Inner half of a toy robot's left leg. The leg swings 10 degrees each way at hip and ankle. 100,000 a year.

Datum: ankle axis, at the leg's seam; heights up from it, depths inward toward the torso.
- Hip lever at +50: its end comes from the torso through this half, 10.6 mm round with two flats 8.6 mm apart, facing front and back. The leg must not turn on it.
- Torso side at depth 7.7, from +39 upward. The torso arches over the thigh 13.6 mm above the hip axis, at +63.6.
- Shoe: a 5.2 mm hole on the ankle axis, its mouth at depth 19.8.
- A 3 mm link lies on the seam, its pivots 11 mm ahead of hip and ankle. Between them it bows back past the front screw: at +15.5 its front edge is 6.4 mm ahead. At the hip it turns on a 4 mm shoulder screw in the end of a 6.6 mm torso stub, which needs room.
- Outer half: 5 mm bosses at the seam, heights 15.5 (10.5 ahead), 18 (14.5 behind) and 44.5 (7 behind). Screws 2.3 × 8 mm go in from this side. A socket in the outer half grips the last 5 mm of the hip lever's end, and a screw down the lever's bore holds it there.
- Two 0.8 mm leads enter from the torso at +41.9.

Worst load: 67 N sideways on the shoe, 61.5 mm below the hip.

This half hides the screws and takes the lever first. I mould it in ABS with a 1.7 mm wall, drawn toward the torso.

The sideways pull is 4.1 N m at the hip, so the lever's end is gripped in a boss 5.2 mm deep and 13.6 mm across, with a socket only 0.06 mm larger per side than the lever's end. This boss could not bear the pull alone. It shares it with the outer half's socket: 4.1 N m over the 9.1 mm between their middles puts about 450 N on each. The flats carry the twist. The thigh is cut flat at depth 7.2, which leaves 0.5 mm to the torso, and a rounded recess in front clears the stub and its screw.

At the ankle a 5 mm peg points into the shoe's hole. It is cored, which lessens the sink in the round boss outside but does not rule it out: the boss's raised middle is 2.6 to 2.8 mm thick against the 1.7 mm wall, and the peg's 8 mm root joins it with a wall of about 2.8 mm round the core. It may show a dip there, on the side toward the other leg. Once the leg is screwed together round the shoe, the peg cannot come out.

Three wells take the screws on 1.6 mm floors. Rings at the lower two fit over the outer half's bosses and line up the seam. A 3.2 mm hole passes the leads.

The part in FreeCAD (millimetres):

```python
"""Left leg inner. X points to the heel and Y up from the floor; the ankle axis is at x = 0, y = 26.5, and the seam at z = 0.
The half is drawn toward +Z and mirrored at the end, so that depth toward the torso runs along -Z."""

import math
import FreeCAD as App
import Part
from FreeCAD import Vector

LEG_X, HIP_Z, ANKLE_Z = 36.4, 76.5, 26.5
DRAFT, SKIN_DRAFT = 0.7, 1.5
CORNER_R = 0.8
LIMB_WALL = 1.7
GROOVE_W = 0.6
GROOVE_DEEP = 0.35
PLAY = 0.1
LEAD_IN = 0.4
PEG_D = 2.5
FAR = 50
CLEAR_D = 2.5
BOSS_D = 5
WELL_D = 7.4
HEAD_BORE = 4.8
WELL_FLOOR = 1.6
LEG = ((8, -23, 29, 23.6, 2.4), (20, -22, 28.5, 24, 2.4), (30, -20.4, 27.5, 23.3, 2.4), (37.5, -18, 25.5, 21.1, 2.4), (44.5, -15.4, 21.5, 18, 2.3), (51, -12.8, 16.2, 14.3, 2.2),
       (54, -12.4, 14.6, 13.4, 2.2), (59, -12.2, 13.8, 12.8, 2.2), (62, -11.6, 12.8, 11.7, 2.2), (63.6, -11.3, 12, 11.1, 2.2), (66, -12.6, 12.3, 11.7, 2.1),
       (70, -14.2, 12.8, 12.3, 2.1), (89, -14.8, 13, 12.4, 2))
LEG_END = (13.5, 2)  # depth and power of the dome at the top
NOTCH_X = 28.7
KEY_D, KEY_FLATS, KEY_L, KEY_PLAY = 10.6, 8.6, 14.2, 0.06  # through both halves of the thigh: 67 N sideways at the shoe bends it with 39 MPa
LINK_T = 3
THIGH_FLAT = LEG_X - NOTCH_X - 0.5
THIGH_CHAMFER = ((62.6, THIGH_FLAT), (56.5, 15.5))
SCOOP_BACK, SCOOP_HALF, SCOOP_R = -6.9, 5.5, 4
HEM = ((-30, 30.4), (-19, 29.8), (-13.2, 26.2), (-9.8, 20), (-5.2, 13.9), (1, 11.6), (7, 13.4), (12.5, 20.4), (16.5, 29), (20.5, 34.3), (25, 37.2), (34, 38.8))
HEM_NOTCH = ((31.75, 0), (31.2, 10.2), (27, 12.6), (20, 12.6), (19.3, 0))
KNEE_CREASES = (50.1, 63.5)
SHIN_PANEL, SHIN_PANEL_H = ((0, 45.8), (4.5, 44.9), (8.2, 41.5), (10.6, 35), (11.9, 26)), 0.4
KNEE_PAD, SIDE_PAD, PAD_H = ((0, 50.8), (5, 51.1), (3.2, 55.6), (0, 55.9)), ((-4, 51.6), (6, 51.6), (4.2, 58), (-2.2, 58)), 0.7
ANKLE_BOSS = ((11.7, 17), (11.4, 22.6), (8.6, 25.2), (7.2, 25.4), (6.6, 26.2), (0, 26.8))  # radius and height of its steps
ANKLE_PEG_D, ANKLE_FACE, ANKLE_PEG_END = 5, 20, 15.5
LEG_SCREWS = ((-10.5, 42), (14.5, 44.5), (7, 71))
WIRE_HOLE = (0.3, 68.4, 3.2)
HIP_BOSS_D, HIP_BOSS_FROM = 13.6, 2  # round the lever's key in each half, clear of the link


def closed(row, depth, power):
    """Rows that close the end of a form over depth: power 2 is a dome, more is squarer."""
    x, y0, y1, high, n, ridge = row
    sizes = (0.12, 0.2, 0.3, 0.4, 0.5, 0.6, 0.7, 0.8, 0.87, 0.93, 0.97, 0.99, 1)
    reach = lambda f: depth * (0.96 * (1 - (1 - f ** power) ** (1 / power)) + 0.04 * f)
    return [(x + reach(f), ridge + (y0 - ridge) * f, ridge + (y1 - ridge) * f, high * f, n, ridge) for f in sizes]


def even():
    """The leg's rows at even steps, on curves that pass through the given ones and never overshoot them."""
    rows = [(*r, (r[1] + r[2]) / 2) for r in LEG]
    rows = rows[:-1] + closed(rows[-1], -LEG_END[0], LEG_END[1])[::-1]
    steps = [math.hypot(b[0] - a[0], max(abs(v - u) for u, v in zip(a[1:4], b[1:4]))) for a, b in zip(rows, rows[1:])]
    rates = [[(v - u) / h for u, v in zip(a, b)] for a, b, h in zip(rows, rows[1:], steps)]
    slopes = [rates[0], *([2 * p * q / (p + q) if p * q > 0 else 0 for p, q in zip(a, b)] for a, b in zip(rates, rates[1:])), rates[-1]]
    out, count = [], min(max(round(sum(steps) / 2.4), 14), 40)
    for i in range(count):
        s, k = i * sum(steps) / (count - 1), 0
        while k < len(steps) - 1 and s > steps[k]:
            s, k = s - steps[k], k + 1
        t, h = s / steps[k], steps[k]
        out.append([(1 + 2 * t) * (1 - t) ** 2 * a + t * (1 - t) ** 2 * h * p + t * t * (3 - 2 * t) * b + t * t * (t - 1) * h * q for a, b, p, q in zip(rows[k], rows[k + 1], slopes[k], slopes[k + 1])])
    return out


def arch(x, y0, y1, high, n, ridge, slope, count=8):
    """Points over one row from parting to parting, closer where it bends; both flanks lean in by slope, the draft."""
    flanks = []
    for edge in (y0, y1):
        lean = math.copysign(min(slope * high, 0.4 * abs(edge - ridge)), edge - ridge)
        turns = [(1 - math.cos(k * math.pi / 200)) * math.pi / 4 for k in range(201)]
        fine = [(ridge + (edge - ridge - lean * math.sin(t) ** (2 / n)) * abs(math.cos(t)) ** (2 / n), high * math.sin(t) ** (2 / n)) for t in turns]
        run = [0]
        for a, b in zip(fine, fine[1:]):
            run.append(run[-1] + math.hypot(b[0] - a[0], b[1] - a[1]))
        run = [s / run[-1] * 0.65 + t / turns[-1] * 0.35 for s, t in zip(run, turns)]
        flank = []
        for k in range(count):
            s = k / count
            i = sum(1 for r in run if r <= s) - 1
            f = (s - run[i]) / (run[i + 1] - run[i])
            flank.append(Vector(x, *(a + (b - a) * f for a, b in zip(fine[i], fine[i + 1]))))
        flanks.append(flank)
    return [*flanks[0], Vector(x, ridge, high), *flanks[1][::-1]]


def net():
    """Points on the outside of the leg, with the way inward at each, and the lean of each row at the parting."""
    rows = even()
    near = lambda items, k: (items[max(k - 1, 0)], items[min(k + 1, len(items) - 1)])
    leans = [math.tan(math.radians(SKIN_DRAFT)) * min(math.hypot(1, max(abs(b[1] - a[1]), abs(b[2] - a[2])) / (b[0] - a[0])), 4) for a, b in (near(rows, k) for k in range(len(rows)))]
    points = [arch(*row, lean) for row, lean in zip(rows, leans)]
    inward = []
    for k, row in enumerate(points):
        across = [Vector(0, leans[k], 1)]
        for a, b, c in zip(row, row[1:], row[2:]):
            across.append((b - a).normalize() * (c - b).Length + (c - b).normalize() * (b - a).Length)
        across.append(Vector(0, leans[k], -1))
        inward.append([way.cross(b - a).normalize() for way, a, b in zip(across, *near(points, k))])
    return points, inward, leans


def spline(points, start, end):
    """A smooth cubic through points at whole parameters, with the given derivatives at its ends."""
    ratios, slopes = [0], [start]
    for a, b in zip(points, points[2:]):
        ratios.append(1 / (4 - ratios[-1]))
        slopes.append(((b - a) * 3 - slopes[-1]) * ratios[-1])
    slopes.append(end)
    last = len(points) - 1
    for k in range(last - 1, 0, -1):
        slopes[k] = slopes[k] - slopes[k + 1] * ratios[k]
    after = [p + v * (1 / 3) for p, v in zip(points, slopes)]
    before = [p - v * (1 / 3) for p, v in zip(points, slopes)]
    poles = [points[0], after[0], *(after[k] * 2 - before[k + 1] for k in range(1, last)), before[last], points[last]]
    curve = Part.BSplineCurve()
    curve.buildFromPolesMultsKnots(poles, [4] + [1] * (last - 1) + [4], [float(k) for k in range(last + 1)], False, 3)
    return curve.toShape()


def body(inset=0.0, side=1):
    """The half of the leg on one side of its parting, as a smooth solid whose surface lies inset below the outside."""
    points, inward, leans = net()
    place = lambda p: Vector(p.y, p.x, side * p.z)
    arches = []
    for k, (row, ways, lean) in enumerate(zip(points, inward, leans)):
        moved = [p + way * inset for p, way in zip(row, ways)]
        end_x = sum(p.x for p in moved) / len(moved)
        moved = [Vector(end_x if k in (0, len(points) - 1) else p.x, p.y, p.z if q.z else 0) for p, q in zip(moved, row)]
        start, end = Vector(0, lean, 1) * moved[1].z, Vector(0, lean, -1) * moved[-2].z
        arches.append(Part.Wire([spline([place(p) for p in moved], place(start), place(end))]))
    skin = Part.makeLoft(arches, False, False, False, 8).Faces[0]
    rails = [e for e in skin.Edges if abs(e.CenterOfMass.z) < 1e-4]
    caps = [e for e in skin.Edges if abs(e.CenterOfMass.z) >= 1e-4]
    chords = [Part.makeLine(e.Vertexes[0].Point, e.Vertexes[1].Point) for e in caps]
    floor = Part.Face(Part.Wire([rails[0], chords[0], rails[1], chords[1]]))
    shell = Part.Compound([skin, floor, *(Part.Face(Part.Wire([e, c])) for e, c in zip(caps, chords))])
    shell.sewShape()
    solid = Part.makeSolid(shell.Shells[0])
    if solid.Volume < 0:
        solid.reverse()
    return solid


def joined(shape):
    """The shape with faces and edges that continue each other made one, cones and splines too."""
    unify = Part.ShapeUpgrade.UnifySameDomain(shape, True, True, True)
    unify.build()
    return unify.shape()


def grown(points, by):
    """An outline moved outward all round."""
    after = [*points[1:], points[0]]
    turn = math.copysign(by, sum(a[0] * b[1] - a[1] * b[0] for a, b in zip(points, after)))
    out = []
    for a, b, c in zip([points[-1], *points], points, after):
        u, v = (Vector(q[1] - p[1], p[0] - q[0], 0).normalize() for p, q in ((a, b), (b, c)))
        move = (u + v) * (turn / (1 + u.dot(v)))
        out.append((b[0] + move.x, b[1] + move.y))
    return out


def both_sides(half):
    """A right half with its left half."""
    return [*half, *((-x, y) for x, y in half[::-1] if x)]


def prism(points, way):
    """A prism on a polygon."""
    return Part.Face(Part.makePolygon([*points, points[0]])).extrude(way)


def post(x, y, d, z0, z1, draft=DRAFT):
    """A round post of diameter d at z0 that narrows toward z1 by its draft."""
    r0, r1 = d / 2, d / 2 - abs(z1 - z0) * math.tan(math.radians(draft))
    if z1 < z0:
        z0, z1, r0, r1 = z1, z0, r1, r0
    base = Vector(x, y, z0)
    solid = Part.makeCone(r0, r1, z1 - z0, base) if draft else Part.makeCylinder(r0, z1 - z0, base)
    return solid.rotated(base, Vector(0, 0, 1), math.degrees(math.atan2(0.8, 0.6)))


def peg(x, y, d, z0, z1, draft=DRAFT):
    """A post with a lead-in at its tip."""
    shoulder = z1 - math.copysign(LEAD_IN, z1 - z0)
    tip_d = d - 2 * abs(shoulder - z0) * math.tan(math.radians(draft))
    return post(x, y, d, z0, shoulder, draft).fuse(post(x, y, tip_d, shoulder, z1, 45))


def boss(x, y, z0, d=BOSS_D):
    return post(x, y, d, z0, FAR, -DRAFT)


def well(x, y):
    """The bore in which a screw's head goes down to the floor of its well."""
    return boss(x, y, WELL_FLOOR, HEAD_BORE)


def well_hole(x, y):
    return post(x, y, CLEAR_D, -0.5, WELL_FLOOR + 0.5, 0)


def pilot_ring(x, y):
    """The ring on a well that takes the end of the other half's boss."""
    return post(x, y, WELL_D - 0.1, 0, -1, 2).cut(post(x, y, BOSS_D + 1.5 * PLAY, 1, -2, -2))


def lengthwise(outline, x0, x1):
    """A prism along X on an outline in Y and Z."""
    return prism([Vector(x0, y, z) for y, z in outline], Vector(x1 - x0, 0, 0))


def thigh_flat(by=0.0):
    """The thigh's inner side, cut flat against the torso."""
    (y0, z0), (y1, z1) = THIGH_CHAMFER
    return lengthwise(grown([(100, z0), (y0, z0), (y1, z1), (y1, 30), (100, 30)], by), -30, 30)


def hip_scoop(by=0.0):
    """The recess for the hip stub and its screw."""
    x0, x1 = -26 + SCOOP_R, SCOOP_BACK - SCOOP_R
    y0, y1 = HIP_Z - SCOOP_HALF + SCOOP_R, HIP_Z + SCOOP_HALF - SCOOP_R
    wires = []
    for z in (0, 20):
        r = SCOOP_R + by + z * math.tan(math.radians(DRAFT))
        arcs = [Part.ArcOfCircle(Part.Circle(Vector(x, y, z), Vector(0, 0, 1), r), k * math.pi / 2, (k + 1) * math.pi / 2)
                for k, (x, y) in enumerate(((x1, y1), (x0, y1), (x0, y0), (x1, y0)))]
        edges = []
        for a, b in zip(arcs, [*arcs[1:], arcs[0]]):
            edges += [a.toShape(), Part.makeLine(a.EndPoint, b.StartPoint)]
        wires.append(Part.Wire(edges))
    return Part.makeLoft(wires, True, True)


def leg_openings():
    """The hem over the shoe, its notch in front, and the slot in which the link's eye works."""
    points = [Vector(x, y, 0) for x, y in HEM]
    curve = Part.BSplineCurve()
    curve.interpolate(points)
    sides = Part.makePolygon([points[-1], Vector(HEM[-1][0], 0, 0), Vector(HEM[0][0], 0, 0), points[0]])
    hem = Part.Face(Part.Wire([curve.toShape(), *sides.Edges])).extrude(Vector(0, -1, 30))
    slot = Part.makeBox(SCOOP_BACK + 2.4 + 26, 2 * SCOOP_HALF + 3.3, LINK_T / 2 + 2 * PLAY, Vector(-26, HIP_Z - SCOOP_HALF - 2.6, 0))
    return [hem, lengthwise(HEM_NOTCH, -30, -12), slot]


def ankle_pocket():
    top = ANKLE_BOSS[2][1] - 1.6
    pocket = post(0, ANKLE_Z, 16.6, 12, top)
    return pocket.makeFillet(CORNER_R, [e for e in pocket.Edges if e.CenterOfMass.z > top - 0.1])


def hip_socket():
    """The lever's key, with two flats, comes in at the thigh's flat."""
    z0, z1 = THIGH_FLAT, THIGH_FLAT - 2 * KEY_L
    w0 = KEY_FLATS / 2 + KEY_PLAY
    w1 = w0 - (z0 - z1) * math.tan(math.radians(DRAFT))
    flats = prism([Vector(x, HIP_Z - KEY_D, z) for x, z in ((-w0, z0), (w0, z0), (w1, z1), (-w1, z1))], Vector(0, 2 * KEY_D, 0))
    return post(0, HIP_Z, KEY_D + 2 * KEY_PLAY, z0, z1).common(flats)


def shin_panel():
    """A prism toward the front, on an outline that curves over the shin."""
    points = [Vector(-8, y, x) for x, y in both_sides(SHIN_PANEL[::-1])]
    curve = Part.BSplineCurve()
    curve.interpolate(points)
    return Part.Face(Part.Wire([curve.toShape(), Part.makeLine(points[-1], points[0])])).extrude(Vector(-22, 0, 0))


ankle = Part.Face(Part.makePolygon([Vector(r, ANKLE_Z, z) for r, z in ((0, ANKLE_BOSS[0][1]), *ANKLE_BOSS, (0, ANKLE_BOSS[0][1]))]))
ankle = ankle.revolve(Vector(0, ANKLE_Z, 0), Vector(0, 0, 1), 360)

inside = [hip_scoop(1.4), boss(0, ANKLE_Z, ANKLE_FACE, ANKLE_PEG_D + 3), *(boss(x, y, 0, WELL_D) for x, y in LEG_SCREWS)]
inside += [thigh_flat(LIMB_WALL), boss(0, HIP_Z, HIP_BOSS_FROM, HIP_BOSS_D)]

groove_floor = body(GROOVE_DEEP)
leg = joined(body().cut([Part.makeBox(40, GROOVE_W, FAR + 1, Vector(-20, y - GROOVE_W / 2, -1)).cut(groove_floor) for y in KNEE_CREASES]))

pad_top = body(-PAD_H)
knee_pad = prism([Vector(-8, y, x) for x, y in both_sides(KNEE_PAD)], Vector(-12, 0, 0)).common(pad_top)
side_pad = prism([Vector(x, y, 8) for x, y in SIDE_PAD], Vector(0, 0, 12)).common(pad_top)
leg = joined(leg.fuse([shin_panel().common(body(-SHIN_PANEL_H)), knee_pad, side_pad, ankle]))

leg = joined(leg.cut([hip_scoop(), thigh_flat()]))
leg = joined(leg.cut(body(LIMB_WALL).fuse(ankle_pocket()).cut(inside)))
leg = joined(leg.cut(leg_openings()))

ring_limit = body(LIMB_WALL + 0.2, -1)
rings = [pilot_ring(x, y).common(ring_limit) for x, y in LEG_SCREWS[:2]]
leg = joined(leg.fuse([peg(0, ANKLE_Z, ANKLE_PEG_D, ANKLE_FACE, ANKLE_PEG_END), *rings]))
leg = joined(leg.cut(post(0, ANKLE_Z, PEG_D, ANKLE_PEG_END - 1, ANKLE_FACE + 4)))
leg = joined(leg.cut([bore(x, y) for x, y in LEG_SCREWS for bore in (well, well_hole)]))
leg = joined(leg.cut([hip_socket(), post(*WIRE_HOLE, 0, THIGH_FLAT + 1, 0)]))

knee = Part.Vertex(0, KNEE_CREASES[0], 0)
skin = min((f for f in leg.Faces if isinstance(f.Surface, Part.BSplineSurface)), key=lambda f: f.distToShape(knee)[0])
rims = [e for e in skin.Edges if e.Length > 20 and e.CenterOfMass.z > PLAY and e.CenterOfMass.y > HEM[-1][1]]
leg = joined(leg.makeFillet(CORNER_R, rims))  # round the wells and the thigh's flat

result = leg.mirror(Vector(0, 0, 0), Vector(0, 0, 1))
Part.show(result)
```
